The rear end of a servo motor needs a removable cover that shields the encoder and carries its cable receptacle upright on top. Taking the encoder base's rear face as zero, with heights from the shaft axis: the base is an 89 × 86 mm octagon with a 75.4 mm centring rim 2.5 mm high, an O-ring just outside it, and M3 threads at radius 45.4 on the diagonals. The encoder's plate reaches radius 35.4 at 2.7 mm, and a central screw head ends at 28.7 mm. The receptacle stands 14.5 mm back with its seat at height 58; its flange is 38.1 mm square, its M3 holes 29.4 mm apart, and its 28.6 mm shell and solder cups reach 12 mm down. Ahead, the brake housing rises to height 49.6 and ends at -5.3 mm. The cover may reach back 50 mm; it must hold IP65 against coolant, and 6,000 are made a year.

Two openings at right angles, one for the encoder and one for the receptacle, make this an A380 die casting with one slide. The slide forms the well along the receptacle's axis; only the tower's top is faced and tapped.

The bore is 76 mm at the mouth, over the rim, and narrows towards the rear for draft. The round wall is about 3.3 mm, and the inside ends at 30.4 mm, 1.7 mm behind the screw head. Outside, the cover is 33.2 mm long.

The receptacle's flange needs 19.05 mm ahead of its axis, but only 14.5 is there. So the tower overhangs the base by 4.55 mm, which leaves 0.75 mm to the brake housing. The well joins a circle for the shell with a rectangle whose corners are cut off. The metal left there holds the M3 threads, 7 mm deep. The cover's own screws sit in notches that leave 4 mm of flange.

The part in build123d (millimetres):

```python
"""Encoder cover."""

import functools
import math
from build123d import *

PITCH = {2: 0.4, 2.5: 0.45, 3: 0.5, 4: 0.7, 5: 0.8, 8: 1.25}  # ISO metric coarse
TAP_DRILL = {2: 1.6, 2.5: 2.05, 3: 2.5, 4: 3.3, 5: 4.2, 8: 6.8}
CLEAR = {2: 2.2, 2.5: 2.8, 3: 3.4, 4: 4.5, 5: 5.5}  # clearance holes
DOWN = (Align.CENTER, Align.CENTER, Align.MAX)


def polar(radius, angle):
    return radius * math.cos(math.radians(angle)), radius * math.sin(math.radians(angle))


def circle_of(radius, count, start=0):
    return [polar(radius, start + k * 360 / count) for k in range(count)]


def corners(x, y):
    return [(x, y), (-x, y), (-x, -y), (x, -y)]


BASE_AT = 196
END_AT = 234.5
OCTAGON_X, OCTAGON_Y, OCTAGON_CORNER, BASE_FLANGE_T = 44.5, 43, 16.5, 5.3
COVER_AT = BASE_AT + BASE_FLANGE_T
COVER_L, COVER_FLANGE_T, COVER_R0, COVER_R1, COVER_WALL = END_AT - COVER_AT, 6.2, 41, 38.5, 2.8
COVER_SCREW_R, COVER_SEAT = 45.4, 4
COVER_SCREWS = circle_of(COVER_SCREW_R, 4, 45)
COVER_BORE, TOWER_WALL, TOWER_DIAGONAL = 76, 2.4, 35.4
TOWER_W, TOWER_TOP, TOWER_THREAD, TOWER_DRILLED = 38.6, 58, 7, 9.5
SIGNAL_AT = 215.8
SIGNAL = dict(plate=38.1, t=2.5, holes=29.4, thread=31.8, rear=28.6, pin=1.6, cap=33.5, rim=38, cap_h=15.3, dish=0.3,
              pins=[*circle_of(4, 6), *circle_of(8.5, 11)])
REAR_SHELL = 8
SIGNAL_SCREWS = corners(SIGNAL["holes"] / 2, SIGNAL["holes"] / 2)


def half_section(points):
    with BuildSketch(Plane.XZ) as sketch:
        Polygon(*points, align=None)
    return sketch.sketch


def inside_of(contour):
    """Half section of the round hollow inside a contour; here it is cast, not bored."""
    return half_section([(0, contour[0][1]), *contour, (0, contour[-1][1])])


def tapped_hole(d, thread, drilled=None):
    """A blind thread from z = 0 downward, with its deeper tap drill."""
    with BuildPart() as hole:
        Cylinder(d / 2, thread, align=DOWN)
        Cylinder(TAP_DRILL[d] / 2, drilled or thread + 4 * PITCH[d], align=DOWN)
    return hole.part


def octagon_section():
    with BuildSketch() as sketch:
        Rectangle(2 * OCTAGON_X, 2 * OCTAGON_Y)
        chamfer(sketch.vertices(), OCTAGON_CORNER)
        fillet(sketch.vertices(), 3)
    return sketch.sketch


TOWER_Z = SIGNAL_AT - COVER_AT
TOWER_OVERHANG = SIGNAL["plate"] / 2 - TOWER_Z
COVER_ROOM = [(COVER_BORE / 2, 0), (COVER_R1 - COVER_WALL + 0.1, COVER_L - COVER_WALL - 1.2), (COVER_R1 - COVER_WALL - 1.2, COVER_L - COVER_WALL)]


def tower_well():
    """The well for the receptacle's shell and its leads, along Y."""
    top = Plane(origin=(0, TOWER_TOP + 2, TOWER_Z), x_dir=(1, 0, 0), z_dir=(0, 1, 0))
    with BuildPart() as well:
        with BuildSketch(top):
            Circle(SIGNAL["rear"] / 2 + 0.55)
        extrude(amount=-REAR_SHELL - 3, taper=1.5)
        with BuildSketch(top) as throat:
            with Locations((0, TOWER_Z - COVER_L / 2)):
                Rectangle(TOWER_W - 2 * TOWER_WALL, COVER_L - 2 * TOWER_WALL)
            Rectangle(TOWER_DIAGONAL, TOWER_DIAGONAL, rotation=45, mode=Mode.INTERSECT)
            fillet(throat.vertices(), 2)
        extrude(amount=-30, taper=1.3)
    return well.part


@functools.cache
def encoder_cover_casting():
    top = TOWER_TOP + 0.9
    with BuildPart() as part:
        revolve(half_section([(0, 0), (COVER_R0, 0), (COVER_R0, COVER_FLANGE_T), (COVER_R1, COVER_L), (0, COVER_L)]), Axis.Z)
        fillet(part.edges().sort_by(Axis.Z)[-1], 1.5)
        extrude(octagon_section(), COVER_FLANGE_T, taper=2)
        with BuildSketch():
            with Locations((0, top)):
                RectangleRounded(TOWER_W, 32, 0.8, align=(Align.CENTER, Align.MAX))
        extrude(amount=COVER_L, taper=0.7)
        with BuildSketch():
            with Locations((0, top)):
                RectangleRounded(TOWER_W, top - OCTAGON_Y - 1, 0.8, align=(Align.CENTER, Align.MAX))
        extrude(amount=-TOWER_OVERHANG, taper=2)
        with BuildSketch(Plane.XY.offset(COVER_FLANGE_T)):
            with PolarLocations(COVER_SCREW_R + 5, 4, 45):
                SlotCenterToCenter(10, 8.4)
        extrude(amount=COVER_SEAT - COVER_FLANGE_T, taper=5, mode=Mode.SUBTRACT)
        revolve(inside_of(COVER_ROOM), Axis.Z, mode=Mode.SUBTRACT)
        add(tower_well(), mode=Mode.SUBTRACT)
    return part.part


with BuildPart() as part:
    add(encoder_cover_casting())
    split(bisect_by=Plane.XZ.offset(-TOWER_TOP), keep=Keep.TOP)
    with Locations(COVER_SCREWS):
        Hole(CLEAR[3] / 2)
    with Locations([Location((x, TOWER_TOP, TOWER_Z + z), (-90, 0, 0)) for x, z in SIGNAL_SCREWS]):
        add(tapped_hole(3, TOWER_THREAD, TOWER_DRILLED), mode=Mode.SUBTRACT)

result = part.part
```
